This piece sits on the front of a pneumatic piston, holds the ring magnet that trips the position switches, and is what lands on the front stop. Measure forward from the piston's front face. The magnet, 76 mm outside, 66 mm inside and 3.5 mm thick, starts at zero.

The piston has a pocket 49.4 mm across whose floor lies at -4.7 mm and is open inside 19 mm diameter. A rod with a 16 mm spigot and a 30 mm shoulder clamps the piece against that floor. The front stop is a rubber ring of 70 mm outside diameter. A 41 mm hub stands out 6.5 mm past the rubber, toward this piece. The rubber may be squeezed by 1.8 mm, and the hub must never touch. The bore is 80 mm. Loads are 7.5 kN between rod and piston, and 11.4 kN at landing. The field must reach the switches. Quantity: 3,000 a year.

The magnet rules out steel round it, so I turn the piece from 6061-T6 and passivate it. It is a cup with a flange. The hub and the rubber's squeeze need 6.5 + 1.8 = 8.3 mm of depth. With a 2 mm floor the piece is 10.3 mm long, and its front face lies 5.6 mm ahead of the piston.

The cup is 42 mm inside, 0.5 mm clear of the hub, and 49 mm outside. Only its floor touches the piston. The next step stays 0.2 mm clear, so the clamping is certain. The push bears on the floor at 7,500 / 392 = 19 MPa.

A 65.7 mm seat centres the magnet and a 1.9 mm flange traps it with 0.2 mm of play, so the brittle ring is never clamped. At landing the rubber presses mostly outside the cup, on a ring 5.4 mm thick. The 3.5 mm cup wall takes the load at 11,400 / 500 = 23 MPa, with bending on top that is to be tested.

CAD program (CadQuery, mm):

```python
"""Long magnet spacer; z = 0 lies on the floor of the piston's pocket and z runs forward, so the piston's front face is at z = 4.7."""

import cadquery as cq

FRONT_STEP = 12.5  # front face to the end of the bore
EDGE = 0.3  # broken edges
LEAD = 0.5  # lead-in chamfers
BUSH_LENGTH = 15
BUSH_SEAT = BUSH_LENGTH + 0.3  # the longest bush goes in flush without bottoming
HUB_WALL = 3.5  # of the front cover's hub round the bush
HUB_GAP = 0.5  # round a hub in the recess that it enters
WIPER_LAND = 1.2
ROD_SEAL_WIDTH = 4
THROAT_LAND = 1
BUMPER_THICKNESS = 3
BUMPER_TRAVEL = 1.8  # at either end of the stroke, before metal would meet metal
GALLERY_GAP = 2
MAGNET_WALL, MAGNET_THICKNESS, MAGNET_PLAY = 5, 3.5, 0.2
SPACER_FLANGE = 1.9
CUP_WALL, CUP_FLOOR = 3.5, 2  # the spacer's middle is a cup, clamped under the rod's shoulder
CUP_GAP = 0.2  # the spacer touches the piston only with the cup's floor
SPIGOT_D = 16
SPACER_THICKNESS = MAGNET_THICKNESS + MAGNET_PLAY + SPACER_FLANGE  # ahead of the piston

bore = 80
# covers and rod
boss_sunk = 0.5
bush_d = 34

boss_top = FRONT_STEP - boss_sunk
rod_seal_z = boss_top - WIPER_LAND - ROD_SEAL_WIDTH
hub_d = bush_d + 2 * HUB_WALL
hub_height = BUSH_SEAT + THROAT_LAND - rod_seal_z
recess_d = hub_d + 2 * HUB_GAP
cup_d = recess_d + 2 * CUP_WALL
spacer_length = CUP_FLOOR + BUMPER_TRAVEL + hub_height - BUMPER_THICKNESS
cup_sunk = spacer_length - SPACER_THICKNESS  # depth of the piston's pocket for the spacer's cup
gallery_d = bore - 2 * GALLERY_GAP
magnet_bore = gallery_d - 2 * MAGNET_WALL


def rims(part, *places):
    """The circular edges at the given (diameter, z) places."""
    return part.edges("%CIRCLE").filter(
        lambda e: any(abs(2 * e.radius() - d) < 0.001 and abs(e.Center().z - z) < 0.001 for d, z in places)
    )


top, step, seat = spacer_length, cup_sunk + CUP_GAP, magnet_bore - EDGE
under = top - SPACER_FLANGE
part = (
    cq.Workplane("XZ")
    .polyline([
        (SPIGOT_D / 2, 0),
        (cup_d / 2, 0),
        (cup_d / 2, step),
        (seat / 2, step),
        (seat / 2, under),
        (gallery_d / 2, under),
        (gallery_d / 2, top),
        (recess_d / 2, top),
        (recess_d / 2, CUP_FLOOR),
        (SPIGOT_D / 2, CUP_FLOOR),
    ])
    .close()
    .revolve(360, (0, 0, 0), (0, 1, 0))
)
part = rims(part, (cup_d, 0), (seat, step), (SPIGOT_D, CUP_FLOOR)).chamfer(LEAD)
part = rims(part, (gallery_d, top), (recess_d, top)).chamfer(EDGE)

result = part
```
